- Between a robot's last joint and its tool flange, this part carries the tool load and houses the tool's electronics. Datum: the reducer's output face; distances run toward the tool.
- Output: 54 mm outside, eight M4 threads on 44 mm, first at 0°, one 3 mm dowel at 22.5°; a 34 mm cable fitting in the middle.
- Seal sleeve: 59.08 mm bore, from -3 to 3.5 mm. The wrist housing ends at 2.5 mm and has its zero mark at 45°.
- Tool flange: 80 mm rim seated at 24.5 mm, with a 61.96 mm spigot 5 mm long. Twelve M3 screws on 71 mm, first at 15°, reach 6.2 mm past the seat; a 3 mm dowel lies at 90°.
- Circuit board: 53 mm disc on four M2.5 standoffs on 44 mm, first at 67.5°.
- Tool socket: M10 x 0.75, radial at 0°, sealing on a flat.
- 70 N m peak, 10 kg payload, IP67.
- 200 a year.

A cup suits all of this: its floor bolts to the output, its rim takes the flange, and the board lies between. It is turned from 6061-T6 bar.

- The outside matches the flange at 80 mm. The 62 mm bore admits the board and centres the flange's spigot.
- The 9 mm wall holds the flange's M3 threads, 7.5 mm deep, with 3 mm of metal toward the bore.
- The floor is 8 mm thick. Eight M4 screws at 3.3 kN hold 8 x 3,300 x 0.15 x 0.022 = 87 N m by friction, so the dowel only sets the angle.
- The standoffs' threads lie in the floor, midway between those screws.
- A 15 mm flat, 1.5 mm deep, seats the tool socket and leaves 7.5 mm of thread.
- The bore's mouth has a 1.4 mm chamfer, which forms a triangular seat for a 1 mm O-ring under the flange.
- A small groove outside marks the joint's zero.

The part in FreeCAD (millimetres):

```python
"""Tool collar. The tool lies toward +z; the reducer's output face, from which the brief measures, is at z = 27."""

import FreeCAD as App
import Part
from FreeCAD import Vector
import math

SEAM_GAP = 1
MARK_D, MARK_LENGTH, MARK_DEPTH = 3, 6, 1  # zero marks at the seams: all six pairs meet with the upper arm upright, the forearm level and the tool plumb
HUB_MARKS = {"flange": 45}  # angles in the joint's frame
O_RING_SEAT = 1.4  # leg of a triangular seat, in cords: 18% squeeze, 80% full
POSTS = 4
SEAT_PLAY = 0.08
DOWEL_PLAY = 0.05  # a dowel beside a pilot is pressed into one piece, and the hub, forearm or head bracket slips over it
LEAD_IN = 0.5
RUN_GAP = 0.5
SLEEVE_T = 1.5
SPOT_DEPTH = 2


class SUNK:  # J6: the same cartridge in a deeper mouth, with its room for the wires behind it
    out_d, out, out_pcd, out_screws, out_screw, dowel = 54, 27, 44, 8, (4, 14), (3, 8)
    track, mouth, seal_width = 62, 76, 5
    seam = 29.5
    hub_back, hub_hole = 37, 36
    hub, hub_tip = track - 2 * SLEEVE_T, seam - seal_width - RUN_GAP
    hub_floor = hub_back - SPOT_DEPTH
    dowel_angle, dowel_hole = 180 / out_screws, dowel[0] + DOWEL_PLAY


COLLAR_FACE, COLLAR_END = SUNK.seam + SEAM_GAP, SUNK.seam + 22
COLLAR_D, COLLAR_BORE = 80, 62
COLLAR_PCD = 71
COLLAR_SCREWS = 12
COLLAR_START = 15
COLLAR_SCREW = (3, 10)
COLLAR_THREAD = 7.5
COLLAR_DOWEL, COLLAR_DOWEL_ANGLE, COLLAR_O_RING = (3, 8), 90, (62, 1)
TOOL_SOCKET_AT, TOOL_SOCKET_FACE, TOOL_SOCKET_SPOT, TOOL_SOCKET_THREAD = (COLLAR_FACE + COLLAR_END) / 2, 38.5, 15, 10
STANDOFF = (2.5, 6)
STANDOFF_ANGLE = 67.5
CLEARANCE = {2.5: 2.9, 3: 3.4, 4: 4.5, 5: 5.5, 6: 6.6, 8: 9}
X, Z = Vector(1, 0, 0), Vector(0, 0, 1)
TOOL_SOCKET = Vector(TOOL_SOCKET_FACE, 0, TOOL_SOCKET_AT)


def half_section(points):
    """The face of a turned piece, from (diameter, z) corners; a third number is a chamfer."""
    flat, outline = [Vector(d / 2, 0, z) for d, z, *_ in points], []
    for k, (corner, (_, _, *edge)) in enumerate(zip(flat, points)):
        if edge:
            outline += [corner + (flat[n % len(flat)] - corner).normalize() * edge[0] for n in (k - 1, k + 1)]
        else:
            outline.append(corner)
    return Part.Face(Part.makePolygon(outline + outline[:1]))


def around(pcd, count, z=0, start=0):
    """Places on a bolt circle."""
    angles = [math.radians(start + k * 360 / count) for k in range(count)]
    return [Vector(pcd / 2 * math.cos(a), pcd / 2 * math.sin(a), z) for a in angles]


def holes(places, d, depth):
    """Round tools that go down from each place."""
    return [Part.makeCylinder(d / 2, depth, at, -Z) for at in places]


def hub_profile(s):
    """From the seat of the wear sleeve to the edge of the cable hole."""
    return [(s.hub, s.hub_tip, LEAD_IN), (s.out_d + SEAT_PLAY, s.hub_tip, LEAD_IN), (s.out_d + SEAT_PLAY, s.out), (s.hub_hole, s.out)]


def hub_holes(s):
    depth = s.hub_back - s.out + 1
    return [*holes(around(s.out_pcd, s.out_screws, s.hub_back), CLEARANCE[s.out_screw[0]], depth),
            *holes(around(s.out_pcd, 1, s.hub_back, s.dowel_angle), s.dowel_hole, depth)]


def mark_place(face, diameter, angle):
    """Where a zero mark starts, on a face of a seam."""
    return around(diameter + MARK_D - 2 * MARK_DEPTH, 1, face, angle)[0]


def zero_mark(at):
    """A short groove along the joint's axis."""
    return Part.makeCylinder(MARK_D / 2, MARK_LENGTH + 1, at - Z, Z)


COLLAR_PROFILE = [
    (COLLAR_BORE, COLLAR_END, O_RING_SEAT * COLLAR_O_RING[1]), (COLLAR_D, COLLAR_END), (COLLAR_D, COLLAR_FACE, LEAD_IN), (SUNK.hub, COLLAR_FACE), *hub_profile(SUNK),
    (SUNK.hub_hole, SUNK.hub_floor), (COLLAR_BORE, SUNK.hub_floor)]
COLLAR_MARK = mark_place(COLLAR_FACE, COLLAR_D, HUB_MARKS["flange"])
TOOL_POSTS = around(SUNK.out_pcd, POSTS, SUNK.hub_floor, STANDOFF_ANGLE)

collar = half_section(COLLAR_PROFILE).revolve(Vector(0, 0, 0), Z, 360)
tools = [*hub_holes(SUNK), zero_mark(COLLAR_MARK)]
tools += holes(TOOL_POSTS, STANDOFF[0], SUNK.hub_floor - SUNK.out + 1)
tools += holes(around(COLLAR_PCD, COLLAR_SCREWS, COLLAR_END, COLLAR_START), COLLAR_SCREW[0], COLLAR_THREAD)
tools += holes(around(COLLAR_PCD, 1, COLLAR_END, COLLAR_DOWEL_ANGLE), COLLAR_DOWEL[0], COLLAR_DOWEL[1] / 2)
tools += [Part.makeCylinder(TOOL_SOCKET_SPOT / 2, 5, TOOL_SOCKET, X),
          Part.makeCylinder(TOOL_SOCKET_THREAD / 2, 11, TOOL_SOCKET - X * 10, X)]

result = collar.cut(tools)
Part.show(result)
```
